A tracked robot's hull has two of these walls, and an axle hangs from each end of them. Datum: middle of the outer face, x along the hull, y up.
- Axle housings at x = ±310, y = 0: pilot 61.95 mm, 6 mm long; flange 6 mm thick with four 5.5 mm holes on a 76 mm circle at 45°.
- End walls butt against the inside, outer faces at x = ±366; M5 threads at x = ±359, y = 11 and −15.
- Floor and deck lie on the edges at y = ±41. Their M4 screws sit 5 mm in from the outer face: ten at 76 mm pitch from x = −342, and for the deck also ±152, ±228 and ±285.
- Track frame outside: 6.6 mm holes at x = ±210, y = −3 and −30; 26 mm cable port at x = −155, y = 0.
- Worst load: 660 N on an axle, 100 mm outside the outer face.
- Outdoor use, low mass, 80 a year.

The wall carries two overhung axles and takes screws in its edges, yet has to be light. I cut it from 10 mm 6061-T6 plate by laser, rout the pockets from the inside and tap it in a jig. The housings have only 0.05 mm of play in the axle bores, which is finer than the laser holds, so it cuts these 1 mm small and I bore them to 62 H7 in the same setting as the pockets.

The axle load makes 660 × 0.1 = 66 N·m. The housing's screw rows are 54 mm apart, so the two loaded screws pull about 610 N each. M5 threads through the full 10 mm hold that.

Five pockets leave a 2.5 mm skin and save about 0.5 kg. They stop 13 mm from the long edges, because the M4 holes there are drilled 10.1 mm deep. They also leave full thickness round the axle bores and at x = ±210, where the track frame's M6 threads lie. The cable port passes through the thin skin, which carries little there.

The axle bores have a 0.5 mm lead-in on the outside, where the housings enter. The two lower corners are bevelled by 6 mm.

CAD program (FreeCAD, mm):

```python
"""Side plate. The origin is the middle of the inner face and Z points outward, so the brief's datum on the outer face lies at z = 10."""

from math import cos, radians, sin
import FreeCAD as App
import Part
from FreeCAD import Vector

WHEELBASE = 620
HOUSING_PILOT = 62
HOUSING_PCD = 76
HULL_H = 82
SIDE_T = 10
NOSE, END_T, RAIL_RISE = 56, 14, 6
END_SCREWS = (11, -15)
HULL_L = WHEELBASE + 2 * NOSE
EDGE_SCREWS = [76 * k - 342 for k in range(10)]
DECK_SCREWS = EDGE_SCREWS + [s * y for s in (-1, 1) for y in (152, 228, 285)]
FRAME_BOLTS = [(x, y) for x in (-210, 210) for y in (-30, -3)]
BATTERY_PORT = (-155, 0)
PITCH = {2: 0.4, 2.5: 0.45, 3: 0.5, 4: 0.7, 5: 0.8, 6: 1, 8: 1.25, 10: 1.5, 12: 1.5, 16: 1.5}
CLEAR = {2: 2.4, 2.5: 2.9, 3: 3.4, 4: 4.5, 5: 5.5, 6: 6.6, 8: 9}


def polar(r, angle):
    return r * cos(radians(angle)), r * sin(radians(angle))


def ring(pcd, count, first=0):
    return [polar(pcd / 2, first + 360 * k / count) for k in range(count)]


def shifted(spots, by):
    return [(x + by[0], y + by[1]) for x, y in spots]


def at_y(y):
    """The plane of (x, z) at y; it looks toward -Y."""
    return App.Placement(Vector(0, y, 0), App.Rotation(Vector(1, 0, 0), 90))


def at_z(z):
    return App.Placement(Vector(0, 0, z), App.Rotation())


def holes(plane, spots, d, depth):
    """Holes that sink behind the plane; a negative depth runs in front of it."""
    along = plane.Rotation.multVec(Vector(0, 0, -depth))
    return [Part.makeCylinder(d / 2, abs(depth), plane.multVec(Vector(x, y, 0)), along) for x, y in spots]


def tapped(plane, spots, size, depth):
    """Blind threads, drilled three pitches deeper."""
    drilled = depth + 3 * PITCH[size] * (1 if depth > 0 else -1)
    return holes(plane, spots, size, depth) + holes(plane, spots, size - PITCH[size], drilled)


def seat(plane, spot, d, depth):
    """A fitted bore with its 0.5 mm lead-in."""
    along = plane.Rotation.multVec(Vector(0, 0, -depth))
    lead_in = Part.makeCone(d / 2 + 0.5, d / 2, 0.5, plane.multVec(Vector(*spot, 0)), along)
    return holes(plane, [spot], d, depth) + [lead_in]


def end_wall_screws():
    return [(s * (HULL_L - END_T) / 2, z) for s in (-1, 1) for z in END_SCREWS]


def pocket(x, length, width, radius, depth):
    """A pocket with rounded corners, sunk from the inner face."""
    box = Part.makeBox(length, width, depth, Vector(x - length / 2, -width / 2, 0))
    corners = [e for e in box.Edges if abs(e.CenterOfMass.z - depth / 2) < 0.01]
    return box.makeFillet(radius, corners)


outline = Part.makePolygon([
    Vector(-HULL_L / 2 + RAIL_RISE, -HULL_H / 2, 0),
    Vector(HULL_L / 2 - RAIL_RISE, -HULL_H / 2, 0),
    Vector(HULL_L / 2, -HULL_H / 2 + RAIL_RISE, 0),
    Vector(HULL_L / 2, HULL_H / 2, 0),
    Vector(-HULL_L / 2, HULL_H / 2, 0),
    Vector(-HULL_L / 2, -HULL_H / 2 + RAIL_RISE, 0),
    Vector(-HULL_L / 2 + RAIL_RISE, -HULL_H / 2, 0),
])
plate = Part.Face(outline).extrude(Vector(0, 0, SIDE_T))
for axle in ((-WHEELBASE / 2, 0), (WHEELBASE / 2, 0)):
    plate = plate.cut(seat(at_z(SIDE_T), axle, HOUSING_PILOT, SIDE_T))
    plate = plate.cut(holes(at_z(SIDE_T), shifted(ring(HOUSING_PCD, 4, 45), axle), 5, SIDE_T))
plate = plate.cut(holes(at_z(SIDE_T), end_wall_screws(), CLEAR[5], SIDE_T))
plate = plate.cut(holes(at_z(SIDE_T), FRAME_BOLTS, 6, SIDE_T))
plate = plate.cut(holes(at_z(SIDE_T), [BATTERY_PORT], 26, SIDE_T))
pockets = [pocket(x, 127, 56, 9, SIDE_T - 2.5) for x in (-132, 0, 132)]
pockets += [pocket(x, 46, 56, 9, SIDE_T - 2.5) for x in (-243, 243)]
plate = plate.cut(pockets)
for side, stations in ((-1, EDGE_SCREWS), (1, DECK_SCREWS)):
    plate = plate.cut(tapped(at_y(side * HULL_H / 2), [(x, SIDE_T / 2) for x in stations], 4, -side * 8))

result = plate.removeSplitter()
Part.show(result)
```
